The vacuum tank of a lifter is a steel tube, 60 mm square, whose 2 mm wall is too thin for a pipe thread. Each connection needs a piece that gives it one.
- It takes a hose fitting or test plug with a G1/4 thread 8 mm long, sealed on a flat face up to 18 mm wide.
- It joins the tube's flat wall airtight. The hole in the wall is drilled to suit.
- One of the places is 12 mm off the wall's centre line, and the flat ends 26 mm from that line.
- Vacuum to -0.72 bar; the fitting is tightened with a spanner.
- The finished tank goes through a hot zinc bath and then lives outdoors.
- Yearly number: 160.

I need enough length for the thread and enough width for a weld all round. A turned boss of S235, the same steel as the tank, gives both.

The head is 24 mm across and 10 mm high. At the offset place it reaches 12 + 12 = 24 mm, so it still lies on the flat with 2 mm to spare. An 18 mm spigot, 2 mm long, drops into the wall's hole, centres the boss for welding and ends flush inside. A 0.5 mm chamfer starts it.

The G1/4 thread runs through all 12 mm, more than the fitting's 8 mm, and leaves 5.4 mm of wall in the head. The top is flat for the seal. Drilling and tapping wait until the boss is welded in, so the weld's heat cannot distort the thread, and the tap is run through again after the zinc bath.

The model, in CadQuery:

```python
"""Port boss."""

import cadquery as cq

G14 = (13.157, 1.337)  # ISO 228 pipe thread G1/4
TANK_WALL = 2
BOSS_D = 24
BOSS_L = 10
BOSS_SPIGOT = 18

boss = (
    cq.Workplane("XY")
    .circle(BOSS_D / 2)
    .extrude(BOSS_L)
    .faces("<Z")
    .workplane()
    .circle(BOSS_SPIGOT / 2)
    .extrude(TANK_WALL)
    .faces("<Z")
    .edges()
    .chamfer(0.5)
    .faces(">Z")
    .workplane()
    .hole(G14[0])
)

result = boss
```
